Where an upright 120 mm square steel duct meets a raised walkway, a 180 mm square, 12 mm thick steel plate lies level on the duct's end and takes the walkway's deck. The plate overhangs each duct face by 30 mm, and its four M10 bolts stand 75 mm from the duct's axis both ways. This part props the overhang from below, in the middle of each face. A fitter with tools, 150 kg, may stand right over it. We need 80 a year, for indoor use.

With 1.5 kN at the overhang's edge, the moment is 1,500 × 0.03 = 45 N m. A rib with 115 mm on the duct, in 12 mm plate, has a section modulus of 26,450 mm³ there, so the stress is only 1.7 MPa. Weld length and easy handling set the size, not strength.

The top edge is 20 mm long and ends flush with the plate. The long edge reaches 125 mm down the duct and spreads the load into its thin wall. Between them the outline keeps a 15 mm upright edge at the top and a 10 mm toe at the bottom, because a sharp point would burn away under the weld.

The inner corner is cut off at 45°, 10 mm along each edge, because the seam between duct and plate runs right through it. A 5 mm fillet there would hold a square corner 5 mm off the duct or the plate.

Sitting mid-face, it stays clear of the corner bolts. It is laser cut from S235, tumbled, welded to duct and plate, and painted with them.

The model, in CadQuery:

```python
"""Riser gusset."""

import cadquery as cq

PLATE = 12
RISER_GUSSET = (30, 125)
GUSSET_SNIPE = 10  # clears the seam that runs through the inner corner


def gusset(width, height):
    return (
        cq.Workplane("XY")
        .polyline([(GUSSET_SNIPE, 0), (width, 0), (width, -15), (10, -height), (0, -height), (0, -GUSSET_SNIPE)])
        .close()
        .extrude(PLATE)
    )


result = gusset(*RISER_GUSSET)
```
